This cover closes the top of a 2 m model glider from nose to motor pylon, and carries the camera. Datum: x aft from the nose, z up from the belly, in mm.

- Hull top: flat at z 103 to x 162, then a step up to z 123 by x 183. The battery hatch opens it from x 70 to x 180, 44 wide at the front and 82 at x 160; a servo in the camera floor hangs into it. The wing's nose is at x 274; its top rises to z 142 at x 335 and falls to z 121 at x 478.
- Pylon edge behind: an arc through (480, 118), (474, 155) and (455, 190). A separate hook, glued inside the cover, catches under it.
- Must clear a speed controller on the wing: x 335–393, top at z 156.
- Held at x 62 by a quarter-turn key: toe 13 × 3, stem 4, disc 13 across.
- A canopy 0.8 thick lies flush over the front part.
- Level camera floor, 75 × 50 or more. It takes 29 N in a hard landing, and an optional servo with a 22.8 × 12.2 body.
- Comes off by hand before each battery change.
- 10,000 a year.

The part is a large, thin, light shell, so I thermoform it from 1.5 mm ABS sheet and rout the edge and openings. The shell has about 1.5 times its plan area, so the drawn wall averages the 1 mm that is modelled. One forming tool gives the whole shape.

The camera floor lies at z 112 and ends at a bulkhead that leans back 42°, so the sheet draws over it without a steep wall. Behind it the crown passes over the controller. Where the canopy lies, the surface is set in by 1 mm, so its 0.8 mm sheet lies flush with 0.2 mm of room beneath.

At x 62 a 16 mm well goes down until its underside meets the hull's flat at z 103. The key then clamps the cover against something solid and does not bend the floor. A slot in the well passes the toe. The floor has a 24.5 × 13.5 window for the servo, with 1.6 mm corner radii and narrow notches at its ends. With the same radii, a 23.5 × 12.5 window fouls the servo: a square-cornered body catches by 0.3 mm at each corner, and one rounded to 0.6 mm by 0.07 mm. A 24 × 13 window clears the square corners by only 0.04 mm, which is too little for a routed edge; this one clears them by 0.4 mm. The rear edge stops 0.3 mm short of the pylon, and the lower edge follows hull and wing. A 20 mm hole sits in a dimple where the bulkhead meets the crown.

The model, in build123d:

```python
"""Deck cover."""

import math
from bisect import bisect
from functools import cache
from itertools import accumulate
from build123d import *

FAR = 300  # reach of a cut that goes right through
NOSE = [
    (0, 43, 0, 37, 3, 40, 2, 2),
    (1.5, 50, 1.5, 31, 9.5, 40, 2, 2),
    (5, 59, 5, 25, 16, 40, 2, 2),
    (11, 70, 11, 19, 22.5, 41, 2, 2.1),
    (21, 84, 21, 13, 29, 43, 2.1, 2.1),
    (41, 106, 41, 7, 37, 49, 2.1, 2.2),
    (66, 127, 66, 3, 43, 56, 2.1, 2.3),
    (106, 151, 106, 0.5, 49, 64, 2.2, 2.5),
    (156, 167, 156, 0, 52.5, 70, 2.2, 2.5),
    (206, 171, 206, 5, 52.5, 75, 2.3, 2.5),
]
CANOPY_TO_PYLON = NOSE + [
    (266, 167, 266, 16, 50, 80, 2.5, 2.5),
    (310, 163.5, 310, 34, 44, 88, 2.5, 2.5),
    (365, 163, 365, 48, 35, 101, 2.4, 2.6),
    (412, 169, 412, 55, 31.5, 110, 2.4, 2.8),
    (440, 178, 440, 58, 31, 114, 2.5, 3),
    (458, 188, 462, 60, 31, 117, 2.6, 3),
    (480, 205, 486, 64, 30.5, 122, 2.7, 3),
    (497, 219, 508, 74, 29.5, 135, 2.7, 3),
    (511, 228, 524, 92, 28, 160, 2.6, 2.8),
    (523, 233.5, 535, 121, 26.5, 190, 2.3, 2.4),
    (532, 236.5, 540, 154, 25, 207, 2.1, 2),
    (538, 238, 548, 181, 24, 213, 2, 2),
    (545, 239.5, 559, 195, 23.5, 217, 2, 2),
    (549, 240, 564, 198, 23, 219, 2, 2),
]
NOSE_TOP = 103
POD_TOP = 123
WING_SEAT = 118
STEP_FOOT = 162
STEP_HEAD = 183
COVER_WALL = 1
REBATE = 1
CANOPY_EDGE = [(0, 81), (178, 96), (208, 129), (259, 169)]  # sill, then the arc of the rear edge
COVER_NOSE = 41  # its tip is trimmed square
DECK, BULKHEAD_FOOT, BULKHEAD_LEAN = 112, 158, 42
PAN_HOLE = (113, 24.5, 13.5)  # x, and the window for a 9 g servo, whose square corners clear its radii
PAN_NOTCHES = (30, 3.6)  # length over both, and width
DECK_VENT = (209, 20, 156)  # x, diameter, z
LATCH_X, LATCH_WELL = 62, 16
SEAM_GAP = 0.3
SEAM = [(480, WING_SEAT + SEAM_GAP), (474, 155), (455, 190)]  # arc between cover and pylon
CLARK_X = (0, 1.25, 2.5, 5, 10, 20, 30, 40, 50, 60, 70, 80, 90, 100)
CLARK_TOP = (3.5, 5.45, 6.5, 7.9, 9.6, 11.36, 11.7, 11.4, 10.52, 9.15, 7.35, 5.22, 2.8, 0.12)
TRAILING_EDGE = 3  # the thinnest wall that foam fills
WING = [(0, 274, 478, 0), (440, 295, 484, 0), (860, 321, 474, 0)]  # y, leading edge, trailing edge, rise
TOE = (13, 3, 2.4)
STEM_D = 4


def tan(degrees):
    return math.tan(math.radians(degrees))


def between(rows, at):
    """The row of a table at a station, on straight lines."""
    a, b = next((pair for pair in zip(rows, rows[1:]) if at <= pair[1][0]), rows[-2:])
    return [p + (q - p) * (at - a[0]) / (b[0] - a[0]) for p, q in zip(a, b)]


def faired(rows, step):
    """More rows, on curves that pass through the given ones and never overshoot them."""
    spans = [max(math.dist(a[:2], b[:2]), math.dist(a[2:4], b[2:4])) for a, b in zip(rows, rows[1:])]
    rates = [[(q - p) / h for p, q in zip(a, b)] for a, b, h in zip(rows, rows[1:], spans)]
    inner = [[3 * (g + h) / ((g + 2 * h) / p + (2 * g + h) / q) if p * q > 0 else 0 for p, q in zip(a, b)] for a, b, g, h in zip(rates, rates[1:], spans, spans[1:])]
    slopes, starts = [rates[0], *inner, rates[-1]], [0, *accumulate(spans)]
    marks = [0]
    while marks[-1] < starts[-1]:  # close together where the rows are, and opening out gently
        marks.append(marks[-1] + min(step, *(0.7 * h + 0.15 * max(s - marks[-1], marks[-1] - s - h, 0) for s, h in zip(starts, spans))))
    out = []
    for mark in (m * starts[-1] / marks[-1] for m in marks):
        k = min(bisect(starts, mark), len(spans)) - 1
        h, t = spans[k], (mark - starts[k]) / spans[k]
        out.append([(1 + 2 * t) * (1 - t) ** 2 * a + t * (1 - t) ** 2 * h * p + t * t * (3 - 2 * t) * b + t * t * (t - 1) * h * q for a, b, p, q in zip(rows[k], rows[k + 1], slopes[k], slopes[k + 1])])
    return out


def ring(x_top, top, x_bottom, bottom, half, mid, above, below, first, count=28):
    """Points round one egg-shaped section, counted from the keel and beginning with first."""
    points = []
    for k in range(count):
        turn = 2 * math.pi * (k + first) / count
        up = (1 - math.cos(turn)) / 2
        z = bottom + (top - bottom) * up
        reach, power = (top - mid, above) if z > mid else (mid - bottom, below)
        y = half * max(1 - abs((z - mid) / reach) ** power, 0) ** (1 / power) if 1e-9 < up < 1 - 1e-9 else 0
        points.append(Vector(x_bottom + (x_top - x_bottom) * up, math.copysign(y, math.sin(turn)), z))
    return points


def skin(rows, inset, first):
    """The smooth body through a table of sections, or the one that lies inset inside it."""
    rings, wires = [ring(*row, first) for row in faired(rows, 24)], []
    for i, points in enumerate(rings):
        before, after, moved = rings[max(i - 1, 0)], rings[min(i + 1, len(rings) - 1)], []
        for k, p in enumerate(points):
            nxt = points[(k + 1) % len(points)]
            along = sum(((b - a).normalized() for a, b in ((before[k], p), (p, after[k])) if a is not b), Vector())
            around = (nxt - p).normalized() + (p - points[k - 1]).normalized()
            moved.append(p + along.cross(around).normalized() * inset)
        if i in (0, len(rings) - 1):
            end = Plane(points[0], z_dir=(points[9] - points[0]).cross(points[18] - points[0]))
            moved = [p - end.z_dir * (p - end.origin).dot(end.z_dir) + Vector(inset if i == 0 else -inset, 0, 0) for p in moved]
        wires.append(Wire([Edge.make_spline(moved, periodic=True, parameters=list(range(len(moved) + 1)))]))
    return Solid.make_loft(wires)


@cache
def upper_skin(inset=0):
    return skin(CANOPY_TO_PYLON, inset, 3)


def across(outline, half=FAR):
    """A side view, drawn on the centre plane, taken right across the airframe."""
    return Solid.extrude(Face(outline).moved(Pos(0, -half, 0)), (0, 2 * half, 0))


def side_wire(*runs):
    """A closed side view: lists of (x, z) are straight runs, a tuple of three is an arc."""
    edges, marks = [], []
    for run in runs:
        points = [Vector(x, 0, z) for x, z in run]
        if marks and (marks[-1] - points[0]).length > 1e-6:
            edges.append(Edge.make_line(marks[-1], points[0]))
        edges += [Edge.make_three_point_arc(*points)] if isinstance(run, tuple) else [Edge.make_line(a, b) for a, b in zip(points, points[1:])]
        marks += points
    return Wire([*edges, Edge.make_line(marks[-1], marks[0])])


def rod(start, end, d, taper=0):
    """A round bar between two points, d across at the first."""
    way = Vector(end) - Vector(start)
    place = Plane(Vector(start), z_dir=way)
    return Solid.make_cone(d / 2, d / 2 - way.length * tan(taper), way.length, place) if taper else Solid.make_cylinder(d / 2, way.length, place)


def peg(start, end, d, taper, ease=0):
    """A drafted boss or dimple that runs into a sculpted skin, d across at its start, where ease breaks its edge."""
    way = Vector(end) - Vector(start)
    place = Plane(Vector(start), z_dir=way)
    rim = lambda z, r: Wire([Edge.make_spline([place.from_local_coords((r * math.cos(k * math.pi / 8), r * math.sin(k * math.pi / 8), z)) for k in range(1, 17)], periodic=True, parameters=list(range(17)))])
    return Solid.make_loft([*([rim(0, d / 2 - ease)] if ease else []), rim(ease, d / 2 + ease * tan(taper)), rim(way.length, d / 2 + way.length * tan(taper))], ruled=True)


def block(x0, x1, y0, y1, z0, z1):
    return Solid.make_box(x1 - x0, y1 - y0, z1 - z0, Plane((x0, y0, z0)))


def canopy_rim(grow=0, short=0):
    """The canopy's seat seen from the side, or its trimmed edge, which ends short of the seat's rear."""
    (x0, z0), *arc = CANOPY_EDGE
    (x1, z1), (x2, z2), (x3, z3) = [(x - short, z) for x, z in arc]
    return [[(x0 - 10, z0 - grow - 1)], ((x1 + 0.4 * grow, z1 - grow), (x2 + 0.7 * grow, z2 - 0.7 * grow), (x3 + 1.7 * grow, z3)), [(x3 + 1.7 * grow + 15, z3 + 10)]]


def canopy_zone(grow=0, short=0):
    return across(side_wire(*canopy_rim(grow, short), [(CANOPY_EDGE[0][0] - 10, CANOPY_EDGE[-1][1] + 10)]))


def upright_slot(x, length, width, radius, z0, z1):
    box = block(x - length / 2, x + length / 2, -width / 2, width / 2, z0, z1)
    return box.fillet(radius, box.edges().filter_by(Axis.Z))


def keyhole(z0, z1, bore=STEM_D + 0.5, play=0.6):
    """The slot that the latch's toe passes."""
    return upright_slot(LATCH_X, TOE[1] + play, TOE[0] + 3, 1.6, z0, z1) + rod((LATCH_X, 0, z0), (LATCH_X, 0, z1), bore)


def deck_cut(drop=0):
    """All that lies over the camera deck and ahead of its bulkhead."""
    foot = BULKHEAD_FOOT + drop * tan(24)
    return across(side_wire([(-10, DECK - drop), (foot, DECK - drop), (foot + 80 * tan(BULKHEAD_LEAN), DECK + 80 - drop), (-10, DECK + 80)]))


@cache
def cover_body(wall=0):
    """The deck cover's outside, or with a wall the room under it."""
    zone = canopy_zone(wall + 0.2)
    with BuildPart() as body:
        add([upper_skin(wall) - zone, upper_skin(wall + REBATE) & zone])  # rebated for the canopy
        add(deck_cut(wall), mode=Mode.SUBTRACT)
        x, d, z = DECK_VENT
        add(peg((x, 0, z - wall), (x, 0, z + 18), d + 3 + 0.83 * wall, 45), mode=Mode.SUBTRACT)
        add(peg((LATCH_X, 0, NOSE_TOP + COVER_WALL - wall), (LATCH_X, 0, DECK + 1), LATCH_WELL + 1.8 * wall, 5), mode=Mode.SUBTRACT)
    return body.part


def cover_rim():
    """The cover's trimmed edge, seen from the side: along the fuselage, over the wing and up the pylon."""
    lift, (le, te) = 0.2, WING[0][1:3]
    over = lambda x: (x, wing_top(x, 0) + 0.6)
    (x0, z0), (x1, z1), (x2, z2) = [(x - SEAM_GAP, z) for x, z in SEAM]
    return [
        [(COVER_NOSE, NOSE_TOP + 12), (COVER_NOSE, NOSE_TOP)],
        ((STEP_FOOT - 5, NOSE_TOP), (STEP_FOOT - 0.7, NOSE_TOP + 0.9), (STEP_FOOT + 3.2, NOSE_TOP + 3.4)),
        ((STEP_HEAD - 3.7, POD_TOP - 3.1), (STEP_HEAD + 0.2, POD_TOP - 0.7), (STEP_HEAD + 4.8, POD_TOP + lift)),
        ((le - 1, POD_TOP + lift), (le + 2.5, wing_top(le + 2.5, 0) + 0.8), over(le + 12)),
        (over(le + 12), over(le + 31), over(le + 55)),
        (over(le + 55), over(le + 125), over(te - 1)),
        ((x0, over(te - 1)[1]), (x1, z1), (x2, z2)),
        [(x2 - 10, z2 + 12)],
    ]


def pan_window():
    """Takes a 9 g servo, for those who pan their camera."""
    x, length, width = PAN_HOLE
    return upright_slot(x, length, width, 1.6, DECK - 3, DECK + 1) + upright_slot(x, *PAN_NOTCHES, 1.6, DECK - 3, DECK + 1)


def deck_vent():
    x, d, z = DECK_VENT
    return rod((x, 0, z - 3), (x, 0, z + 2), d)


def wing_top(x, y):
    """Height of the wing's upper surface."""
    _, le, te, _ = between(WING, abs(y))
    share = 100 * (x - le) / (te - le)
    return WING_SEAT + between(CLARK_FAIRED, share)[1] * (te - le) / 100 + TRAILING_EDGE * (share / 100) ** 2


CLARK_FAIRED = [row[:2] for row in faired([(x, z, x, z) for x, z in zip(CLARK_X, CLARK_TOP)], 2)]

with BuildPart() as cover:
    add(cover_body())
    add(cover_body(COVER_WALL), mode=Mode.SUBTRACT)
    add(across(side_wire(*cover_rim(), [(COVER_NOSE, FAR)])), mode=Mode.INTERSECT)
    add([pan_window(), deck_vent(), keyhole(NOSE_TOP - 1, NOSE_TOP + 3)], mode=Mode.SUBTRACT)

result = cover.part
```
